This door closes the battery pocket in the underside of a robot vacuum cleaner and carries the pack, 38 × 75 mm and 200 g. Heights are from the floor; the plan is centred on the pack.
- Opening in the bottom cover: 44 × 81 mm with 4.3 mm corners, joined by a round-ended slot 66.6 × 11.6 mm across the short way. The cover lies from 10 to 12 mm.
- Pocket rim: 43.2 × 80.2 mm outside, facing down at 12 mm. The pack may rest at this height.
- Two bosses, 6 mm across with 2.1 mm pilot holes, end at 15 mm, 27.5 mm to either side across the short way.

Dropping off a threshold counts as ten times the pack's weight, 20 N. Nothing may stand below the cover, where carpet and door strips pass. A user changes the pack with a screwdriver. We need 50,000 a year.

The door has to lie flush, hold 20 N and open with a screwdriver. I mould it in ABS as a flat plate 2 mm thick, which fills the height from 10 to 12 mm and closes on the pocket's rim. Its outline follows the opening with a gap of 0.3 mm all round.

The bosses end 3 mm above the plate. So each screw gets a cup that rises to 15 mm and bears on its boss. The cup is 6 mm wide and 3 mm deep from below, which sinks the 2.2 mm head of a 2.6 mm screw clear of the carpet. Its 2 mm roof takes the clamping force.

Each screw carries 10 N. At the neck beside the plate, 5.8 mm from the screw, an 11 × 2 mm section sees 10 × 5.8 / 7.3 = 8 MPa, even without counting the cup. ABS stands several times that, so the plate needs no ribs.

The part in OpenSCAD (millimetres):

```openscad
// Battery door, drawn in its place in the robot: z = 0 is the floor, the pack's middle is at x = 61, y = 28.5, and x runs across its short way.

$fn = 96;

WALL = 2;
THIN = 1.6;
DRAFT = 0.5;
CLEAR = 2.9;
CUP_D = 6;  // sunk screw seats in the underside
CUP_Z = 15;
FLOOR = 10;
BATTERY_AT = [61, 28.5];  // four 18650 cells
BATTERY_L = 75;
BATTERY_W = 38;
BATTERY_ROOM = 0.7;
DOOR_SCREW_X = 27.5;
DOOR_SCREWS = [for (side = [1, -1]) BATTERY_AT + [side * DOOR_SCREW_X, 0]];
eps = 0.01;

module centred(length, width, r) {
    offset(r) square([length - 2 * r, width - 2 * r], center = true);
}

module oval(length, width) {
    hull()
        for (side = [1, -1])
            translate([side * (length - width) / 2, 0]) circle(d = width);
}

// A disc at start, extruded up to end with draft, so that it narrows on the way.
module drafted(d, start, end) {
    translate([0, 0, start])
        cylinder(h = end - start, r1 = d / 2, r2 = d / 2 - (end - start) * tan(DRAFT));
}

module battery_plan(grow = 0) {
    centred(BATTERY_W + 2 * (BATTERY_ROOM + grow), BATTERY_L + 2 * (BATTERY_ROOM + grow), 2 + grow);
}

module door_plan() {
    translate(BATTERY_AT) {
        battery_plan(WALL);
        oval(2 * (DOOR_SCREW_X + 5.5), 11);
    }
}

difference() {
    union() {
        translate([0, 0, FLOOR]) linear_extrude(WALL) door_plan();
        for (at = DOOR_SCREWS)
            translate(at) drafted(CUP_D + 2 * THIN, FLOOR + 1, CUP_Z);
    }

    // Sunk screw seats in the underside.
    for (at = DOOR_SCREWS)
        translate(at) {
            drafted(CUP_D, FLOOR - eps, CUP_Z - WALL);
            translate([0, 0, FLOOR - eps]) cylinder(h = CUP_Z - FLOOR + 2 * eps, d = CLEAR);
        }
}
```
